- Holds the electrical inlet of an underwater vehicle upright, so that a crew can plug in the tether from above.
- Datum: the inlet's axis.
- The inlet has an M32 stem, 14 mm long, under a hexagon of 46 mm across flats. A nut of 41 mm across flats and 6 mm high clamps it from below.
- Its 16 mm cable is already connected at the far end when the inlet is fitted.
- A 40 mm square steel tube runs across behind it, its face 35 mm from the axis. The front is open.
- Other frame parts stand 39 mm to one side of the axis and 51 mm to the other.
- Load: a push of 200 N by hand. The tether's pull goes elsewhere.
- 60 a year, for use in fresh water.

With its cable already connected, the inlet can't be threaded through a closed hole. The shelf is therefore a fork: a 32.4 mm slot, open to the front, that ends in a half round on the inlet's axis. The nut is a closed ring too, so it goes on the cable before the far end is connected. The stem slides in with the nut hanging below the plate, and the nut clamps it.

The slot leaves 6.8 mm of plate under each side of the hexagon and 4.3 mm over each side of the nut. The prongs are 11.8 mm wide, which makes the shelf 56 mm across and leaves 11 mm to the nearer neighbour.

It is 4 mm S355, welded by its straight back edge to the tube. A push of 200 N, 35 mm out, gives 7 N m on a section of 56 × 4 mm, or 47 MPa. The stem is 14 mm long, so plate and nut together take 10 mm of it. The flat shape needs only the laser.

The part in CadQuery (millimetres):

```python
"""Socket shelf."""

import cadquery as cq

SLOT_Y = 450
PLATE_T = 4
BRIDGE_Y = 505  # middle of the square tube, measured along the vehicle like SLOT_Y, where the inlet's axis lies
SOCKET_AT, SHELF_R = (-55, SLOT_Y, 451), 28
INLET_THREAD = 32
BEAM = 40
BRIDGE_FRONT = BRIDGE_Y - BEAM / 2


def make_socket_shelf():
    """A fork: the inlet slides in from the front, with its tail made off."""
    slot = INLET_THREAD + 0.4
    depth = BRIDGE_FRONT - SOCKET_AT[1]
    return (
        cq.Workplane("XY")
        .circle(SHELF_R)
        .extrude(-PLATE_T)
        .moveTo(0, depth / 2)
        .rect(2 * SHELF_R, depth)
        .extrude(-PLATE_T)
        .moveTo(0, 0)
        .circle(slot / 2)
        .cutBlind(-PLATE_T)
        .moveTo(0, -SHELF_R / 2)
        .rect(slot, SHELF_R)
        .cutBlind(-PLATE_T)
    )


result = make_socket_shelf()
```
